At both ends of its stroke, an actuator's piston may hit the stop with an estimated 2.8 J. Design the ring that softens the blow; the same one serves both ends, so we need 3,000 a year.

It sits on a metal stub inside a 28 mm bore. From the shoulder outward, the stub has a groove 21 mm in diameter and 2 mm wide, then a collar 22.4 mm in diameter and 1.5 mm long. The ring must go on by hand and stay on without glue. The opposing flat face should meet it 3.5 mm before it would meet the stub, which is the last, hard stop. Some grease gets on it. It is also pressed gently at each homing.

The ring must stretch over a collar, hold itself, and take repeated blows in grease. Moulded TPU does all three.

A lip 2 mm long with a 20.4 mm bore snaps into the 21 mm groove, stretched by 3%, so it stays tight. Beyond it the ring clears the collar by 0.1 mm a side. The length of 7 mm puts the striking face 3.5 mm ahead of the stub.

The outside is 26.5 mm at that face, which leaves 0.75 mm a side to bulge. At an estimated 650 N/mm, 2.8 J compresses it by √(2 x 2,800 / 650) = 2.9 mm. By then the TPU fills the space round the stub and stiffens sharply, so the peak force must be tested.

The outside, and the inside beyond the lip, have 1° of draft, and the mould parts at the striking face.

The model, in build123d:

```python
"""Damper. Lip at y = 0, striking face toward +y"""

from math import radians, tan
from build123d import *

DRAFT = 1
LEAN = tan(radians(DRAFT))
DAMPER_D, DAMPER_L, DAMPER_LIP_D, DAMPER_LIP_L, DAMPER_PLAY = 26.5, 7, 20.4, 2, 0.2  # the lip is 3% under its groove
STUB_D = 22.4


def half_section(*points):
    """A section to revolve about y, through these (diameter, y)."""
    with BuildSketch(mode=Mode.PRIVATE) as section:
        Polygon(*[(d / 2, y) for d, y in points], align=None)
    return section.sketch


inside = STUB_D + DAMPER_PLAY
with BuildPart() as damper:
    revolve(half_section((DAMPER_LIP_D, 0), (DAMPER_D - 2 * DAMPER_L * LEAN, 0), (DAMPER_D, DAMPER_L), (inside + 2 * (DAMPER_L - DAMPER_LIP_L) * LEAN, DAMPER_L),
                         (inside, DAMPER_LIP_L), (DAMPER_LIP_D, DAMPER_LIP_L)), Axis.Y)

result = damper.part
```
